Sliding lock of a turning joint in a prosthetic leg. Radii are from the joint's axis, heights from its lower face.

- It slides along a radius in a slot 6.1 mm wide, with its floor at 6.9 and its inner end at radius 14.5, where 2 mm drillings relieve the corners. A cap covers the slot at height 12.5 from radius 21 outward.
- It locks a rotor's rim, radius 16.9 to 19.15, height 13.66 to 15.56. The rim has one notch, 6 mm wide at radius 17.1 and narrowing outward by 4° a side. Above the rim is solid metal.
- Pressed in 2.6 mm, it must let the rim turn freely.
- A spring, 3.4 mm outside, pushes it outward from the slot's end at height 9.7. A push button with a 3.6 mm spigot at the same height is bonded to its outer end at radius 27.
- Holds 35 N m without play. Exposed to damp.
- 500 a year.

At about 18 mm radius, 35 N m is 1.9 kN on one flank. I mill the plunger from 420 stainless and harden it to 48 HRC.

The body is 6.09 mm wide, 5.45 high and 9.9 long, and passes under the cap. At its inner end a dog rises to 15.4, just under the metal above the rim. It is 2.1 mm long, so pressed in it ends at radius 16.6 and clears the rim. Its root, about 2.1 x 5.9 mm, sees 160 MPa of shear.

The dog's flanks taper by 4°, like the notch. The spring seats them without play, and the angle is too slight for the twist to push the dog out. The inner corners are rounded by 0.3 mm.

The body has to fit as closely as the dog: 0.1 mm narrower than its slot, it would let the rim rock by 0.3°, and more as the plunger tips. So I mill it to 6.2 mm and, after hardening, grind and lap it into its own slot until it just slides, and the two stay together. That leaves 0.01 mm of play at most, or 0.03°; tipping nearly doubles it at the dog, to 0.06°. The body's inner 1.5 mm are only 6 mm wide: pressed in, they clear the rounding that the slot's cutter leaves beside the corner drillings.

One 3.7 mm bore right through houses the spring and takes the button's spigot.

CAD program (FreeCAD, mm):

```python
"""Plunger."""

import math

import FreeCAD as App
import Part
from FreeCAD import Vector


def tan(angle):
    return math.tan(math.radians(angle))


RUN = 0.04
RELEASE_TRAVEL = 2.6
PLUNGER_W, PLUNGER_H, PLUNGER_Z, PLUNGER_TO, PLUNGER_BORE = 6, 5.45, 9.7, 27, 3.7
GUIDE_W, GUIDE_FROM = 6.09, 18.6  # milled to 6.2, hardened, then ground and lapped into its own slot; what lies further in clears the slot's corners
CHANNEL_END = 14.5
CHANNEL_FLOOR = 6.9
DOG_L, DOG_TAPER, DOG_TOP, DOG_CORNER = 2.1, 4, 15.4, 0.3


def outline(corners, z):
    """A face at height z through corners (x, y), or (x, y, radius) where they are rounded."""
    points = [Vector(c[0], c[1], z) for c in corners]
    edges, ends = [], []
    for i, c in enumerate(corners):
        point = points[i]
        start = end = point
        arc = None
        if len(c) > 2:
            back = (points[i - 1] - point).normalize()
            ahead = (points[(i + 1) % len(points)] - point).normalize()
            half = back.getAngle(ahead) / 2
            reach = c[2] / math.tan(half)
            start, end = point + back * reach, point + ahead * reach
            middle = point + (back + ahead).normalize() * (c[2] / math.sin(half) - c[2])
            arc = Part.Arc(start, middle, end).toShape()
        ends.append((start, end, arc))
    for i, (start, end, arc) in enumerate(ends):
        if arc:
            edges.append(arc)
        edges.append(Part.LineSegment(end, ends[(i + 1) % len(ends)][0]).toShape())
    return Part.Face(Part.Wire(edges))


PLUNGER_FROM, PLUNGER_UNDER = CHANNEL_END + RELEASE_TRAVEL, CHANNEL_FLOOR + RUN / 2


def plunger_plan(start, width, corner, z):
    half = width / 2
    return outline([(start, -half, corner), (PLUNGER_TO, -half), (PLUNGER_TO, half), (start, half, corner)], z)


def dog_flank(x):
    """A point on the flank of the plunger's dog, and of the rotor's notch. The spring seats the taper without play; it is too slight for torque to drive it out."""
    return x, PLUNGER_W / 2 - (x - PLUNGER_FROM) * tan(DOG_TAPER)


def dog_outline(start, end, z, *corner):
    (x0, y0), (x1, y1) = dog_flank(start), dog_flank(end)
    return outline([(x, y, *corner) for x, y in ((x0, -y0), (x1, -y1), (x1, y1), (x0, y0))], z)


body = plunger_plan(PLUNGER_FROM, PLUNGER_W, DOG_CORNER, PLUNGER_UNDER).extrude(Vector(0, 0, PLUNGER_H))
guide = plunger_plan(GUIDE_FROM, GUIDE_W, DOG_CORNER, PLUNGER_UNDER).extrude(Vector(0, 0, PLUNGER_H))
dog = dog_outline(PLUNGER_FROM, PLUNGER_FROM + DOG_L, PLUNGER_UNDER, DOG_CORNER).extrude(Vector(0, 0, DOG_TOP - PLUNGER_UNDER))
bore = Part.makeCylinder(PLUNGER_BORE / 2, PLUNGER_TO - PLUNGER_FROM + 2, Vector(PLUNGER_FROM - 1, 0, PLUNGER_Z), Vector(1, 0, 0))

result = body.fuse(guide).removeSplitter().fuse(dog).removeSplitter().cut(bore).removeSplitter()
Part.show(result)
```
